- Needed: 10,000 a year, two in each toy excavator.
- Job: a level cross piece that holds the two upright post plates square. One sits on the turntable, one 38 mm up; both are the same piece.
- Datum: the swing axis; distances run backwards from it.
- Post plates: 3 mm thick, 18.5 mm apart inside. Each has a notch 3.25 mm high, open at the back and ending 3.5 mm behind the axis.
- On the axis, a nut on a 9 mm washer must stay reachable from above by a nut driver up to 9.5 mm wide.
- A 4.8 mm hose runs down on the middle plane and needs room from 11 mm behind the axis.
- At the upper place a tension spring, 11.5 mm to one side of the middle, hooks on about 12 mm behind the axis and pulls upwards with up to 10.5 N.

The tie has to lock two plates, leave the nut free and hold a spring, all in one flat shape. Laser-cut 3 mm plywood fits the notches and can be glued.

It is 30.5 mm wide, so a 3 mm ear stands outside each post plate. Two slots 3.25 mm wide run in from the front edge to 3.5 mm behind the axis and halve with the post notches. The post is held at 18.5 mm from both sides.

A bay 10 mm wide, open at the front and ending 5 mm behind the axis, passes the nut driver. A round notch 3 mm deep in the back edge clears the hose. Between them 6 mm of wood remains.

The spring hooks through a 2.3 mm hole and round the back edge. The bridge there is 2.35 mm wide; 10.5 N shears it at 10.5 / (2 x 2.35 x 3) = 0.7 MPa. Holes on both sides let the tie go in either way up.

The model, in CadQuery:

```python
"""Post tie."""

import cadquery as cq

T = 3  # birch plywood
FIT = 0.25  # play of a mortise, for wood glue
GAP = 0.3
SLOT = T + FIT
CORNER = 2
SMALL_HOLE = 2 + GAP
WASHER_H = 0.5
LONG_BUSH = 8
SHORT_SPACER = 5
POST_FOOT = 19
POST_TENON = 7
TIE_FRONT = -5
TIE_LAP = POST_TENON / 2
TIE_BACK = 14
TIE_BAY, TUBE_NOTCH = 10, 3  # room for the centre nut's driver and for the boom's tube
TIE_HOOK = (10.5, 11.5)  # the boom's spring hooks through this hole and round the tie's back edge
POST_IN = 2 * SHORT_SPACER + LONG_BUSH + WASHER_H

tie = (
    cq.Workplane("XY")
    .box(TIE_BACK - TIE_FRONT, POST_IN + 4 * T, T, centered=(False, True, True))
    .translate((TIE_FRONT, 0, 0))
    .edges("|Z")
    .fillet(CORNER)
)

openings = (
    cq.Workplane("XY")
    .pushPoints([(TIE_LAP - POST_FOOT / 2, y * (POST_IN + T) / 2) for y in (-1, 1)])
    .rect(POST_FOOT, SLOT)
    .pushPoints([(TIE_FRONT, 0)])
    .slot2D(-2 * TIE_FRONT + TIE_BAY, TIE_BAY)
    .pushPoints([(TIE_BACK + TIE_BAY / 2 - TUBE_NOTCH, 0)])
    .circle(TIE_BAY / 2)
    .pushPoints([(TIE_HOOK[0], y * TIE_HOOK[1]) for y in (-1, 1)])
    .circle(SMALL_HOLE / 2)
    .extrude(T, both=True)
)

result = tie.cut(openings)
```
